Housing over the drive on an exoskeleton's right knee; 30 a year. Datum: knee axis, x up the thigh, z outward, mm.

- Inside: a drive up to z 81, and a stop plate of radius 66 round the axis.
- The shank's arm, 40 wide, swings from 60° to 180° from x, plus 5° each way, below z 26.
- The thigh link leaves at the tail, 40 wide, up to z 26.
- It mounts on a plate at z −17, with M3 screws at (−61.9, −38.7), (17.7, −70.8), (65.8, −58.6) and (83.9, 54).
- Keypad, 68 × 26, 78 radius, at −108°, z 11. From its middle (round the cover, outward): 5 mm stems at ±(24, 1) and ±(8, −2.5); switch board 62 from the axis, M3 screws at ±(16, 6).
- A cable's plug needs a 16 mm hole on the side facing −y; a split grommet then closes it round the cable.
- A key must reach the brake release at (−16, 0), by a hole that a 9 mm rubber plug closes.
- Indoor knocks and drips; comes off for service.

Thirty a year doesn't pay for a mould, and this shape has undercuts: a side window, inner posts and a cable box. Printed PA12 takes them all in one piece and is tough enough for knocks. Matt paint finishes it.

The wall is 2.5 mm. The top stands at z 85, which leaves 1.5 mm over the drive. The front is round at 78 mm radius, which suits the keypad, with a hollow running round its upper edge; the tail narrows to 108 mm.

At 78 mm radius half the arm's width takes up 15°. With the 5° of overtravel the window therefore runs from 40° to 201°, up to z 28, and a raised lip stiffens its edge. The tail is slotted 42 mm wide for the thigh link, 1 mm clear each side.

Bosses take melted-in M3 inserts, and two posts hold the switch board. The stems pass 8 mm holes. A small box on the side sets the cable's 16 mm hole 9 mm further out, which gives the cable room to turn beside the drive, and a 9 mm hole lets the release key in.

The model, in CadQuery:

```python
"""Right knee cover. It is drawn with y reversed, and the last line mirrors it into place."""

import math
import cadquery as cq

BOARD_T = 1.6


def polar(r, angle):
    return r * math.cos(math.radians(angle)), r * math.sin(math.radians(angle))


TAIL_X = 120
RELEASE_AT, RELEASE_HOLE = (-16, 0), 9  # a key reaches the brake's hand release through the cover
LINK_W = 40
BAR_TOP = 26
COVER_R, COVER_X, COVER_Y, COVER_CORNER, COVER_TOP, COVER_EDGE, WALL = 78, 127, 54, 26, 85, 13, 2.5
CORNER_X, CORNER_Y = COVER_X - COVER_CORNER, COVER_Y - COVER_CORNER
SIDE = math.degrees(math.atan2(CORNER_Y, CORNER_X) + math.acos((COVER_R - COVER_CORNER) / math.hypot(CORNER_X, CORNER_Y)))  # the way the tail's flat side faces
INNER_Z = -17
WINDOW_Z = 28
LIP_W = 5
LIP_H = 2
COVE = (82, 85, 26, 102, 258)  # radius and z of its centre line, its size, from and to
COVE_BLEND, WINDOW = 6, (159, 320)
COVER_SCREWS = [polar(90, 148), polar(90, 76), (70, 75), (88, -70)]  # each beside the wall nearest to this
KEYPAD_ANGLE = 108
KEYPAD_Z = 11
BUTTONS = [(-24, -1), (-8, 2.5), (8, -2.5), (24, 1)]
KEY_BOARD_R = 62
KEY_BOARD_HOLES = [(-16, -6), (16, 6)]
GLAND_BOX = (-14, 13, -21, 15, 9)  # the box on the knee cover: its four sides and its height
PLUG_HOLE = 16  # a harness's eight-pole plug passes it


def sector(start, end, z0, z1, r=300):
    points = [(0, 0), *[polar(r, start + (end - start) * k / 4) for k in range(5)]]
    return cq.Workplane("XY", origin=(0, 0, z0)).polyline(points).close().extrude(z1 - z0)


def cylinders(points, d, z0, z1, on="XY"):
    return cq.Workplane(on).workplane(offset=z0).pushPoints(points).circle(d / 2).extrude(z1 - z0)


def cover_prism(inset, z0, z1):
    """A circle about the origin, drawn out along x into a tail with rounded corners."""
    r, corner = COVER_R - inset, COVER_CORNER - inset
    upper = [polar(r, SIDE)]
    upper += [(CORNER_X + x, CORNER_Y + y) for x, y in (polar(corner, SIDE), polar(corner, SIDE / 2), (corner, 0))]
    lower = [(x, -y) for x, y in upper]
    return (
        cq.Workplane("XY", origin=(0, 0, z0))
        .moveTo(*upper[0])
        .threePointArc((-r, 0), lower[0])
        .lineTo(*lower[1])
        .threePointArc(lower[2], lower[3])
        .lineTo(*upper[3])
        .threePointArc(upper[2], upper[1])
        .close()
        .extrude(z1 - z0)
    )


def cove(grow):
    """The hollow that runs round the front of a cover, with ball ends."""
    r, z, size, start, end = COVE
    size += grow
    ring = cq.Workplane("XZ").moveTo(r, z).circle(size).revolve(end - start, (0, 0), (0, 1))
    hollows = [ring.rotate((0, 0, 0), (0, 0, 1), start)]
    for angle, s in ((start, -1), (end, 1)):
        ball = (
            cq.Workplane("XZ")
            .moveTo(r - size, z)
            .threePointArc((r, z - size), (r + size, z))
            .close()
            .revolve(180, (r, z), (r + s, z))
        )
        hollows.append(ball.rotate((0, 0, 0), (0, 0, 1), angle))
    return hollows


def cover_skin(inset):
    """The outside of a cover, or with an inset the room in it."""
    low = INNER_Z - bool(inset)
    skin = cover_prism(inset, low, COVER_TOP - inset).edges(">Z").fillet(COVER_EDGE - inset)
    plain, hollows = skin.val().Shells()[0], cove(inset)
    for hollow in hollows:
        skin = skin.cut(hollow)

    def on_brim(edge):
        middle = cq.Vertex.makeVertex(*edge.positionAt(0.5).toTuple())
        return plain.distance(middle) < 1e-3 and min(h.val().distance(middle) for h in hollows) < 1e-3

    return skin.edges().filter(on_brim).fillet(COVE_BLEND - inset)


def on_edge(near, z, out):
    """A plane at a distance out from the wall, nearest to a point, with z out of the wall."""
    x, y = near
    angle = math.copysign(max(math.degrees(math.atan2(abs(y), x)), SIDE), y)
    nx, ny = polar(1, angle)
    move = COVER_R + out - (x * nx + y * ny)
    return cq.Plane(origin=(x + move * nx, y + move * ny, z), xDir=(0, 0, 1), normal=(nx, ny, 0))


inlet = on_edge((86, 80), -3, GLAND_BOX[4])


def gland_box(inset):
    x0, x1, y0, y1, high = GLAND_BOX
    profile = (
        cq.Sketch()
        .push([((x0 + x1) / 2, (y0 + y1) / 2)])
        .rect(x1 - x0 - 2 * inset, y1 - y0 - 2 * inset)
        .reset()
        .vertices()
        .fillet(4 - inset)
    )
    return cq.Workplane(inlet).workplane(offset=-high - 2 - inset).placeSketch(profile).extrude(high + 2)


start, end = WINDOW
lip = cover_prism(-LIP_H, INNER_Z, WINDOW_Z + LIP_W).intersect(sector(start - 4, end + 4, INNER_Z, WINDOW_Z + LIP_W))
window = sector(start, end, INNER_Z - 1, WINDOW_Z).edges(">Z").fillet(4)
shell = cover_skin(0).union(lip).union(gland_box(0)).cut(cover_skin(WALL)).cut(gland_box(WALL))

spots = [on_edge(near, 0, -5).origin for near in COVER_SCREWS]
cover_screws = [(p.x, p.y) for p in spots]
shell = (
    shell.union(cylinders(cover_screws, 9, INNER_Z, INNER_Z + 8))
    .cut(cylinders(cover_screws, 4, INNER_Z, INNER_Z + 5.5))
    .cut(window)
    .cut(cylinders([RELEASE_AT], RELEASE_HOLE, COVER_TOP - WALL, COVER_TOP))
    .cut(cylinders([(0, 0)], PLUG_HOLE, -WALL - 2, 2, inlet))
)

link_slot = cq.Workplane("XY", origin=(TAIL_X, 0, INNER_Z)).box(
    COVER_X + 5 - TAIL_X, LINK_W + 2, BAR_TOP + 1 - INNER_Z, centered=(False, True, False)
)
shell = shell.cut(link_slot)

# x along the row of buttons, z out of the cover
keys = cq.Plane(
    origin=(0, 0, KEYPAD_Z),
    xDir=(*polar(1, KEYPAD_ANGLE + 90), 0),
    normal=(*polar(1, KEYPAD_ANGLE), 0),
)
posts, buttons = ([(x, -y) for x, y in points] for points in (KEY_BOARD_HOLES, BUTTONS))
shell = (
    shell.union(cylinders(posts, 7.5, KEY_BOARD_R + BOARD_T, COVER_R - 3.2, keys))
    .cut(cylinders(posts, 4, KEY_BOARD_R, KEY_BOARD_R + BOARD_T + 6.5, keys))
    .cut(cylinders(buttons, 8, KEY_BOARD_R + 5, COVER_R + 1, keys))
)

result = shell.mirror("XZ")
```
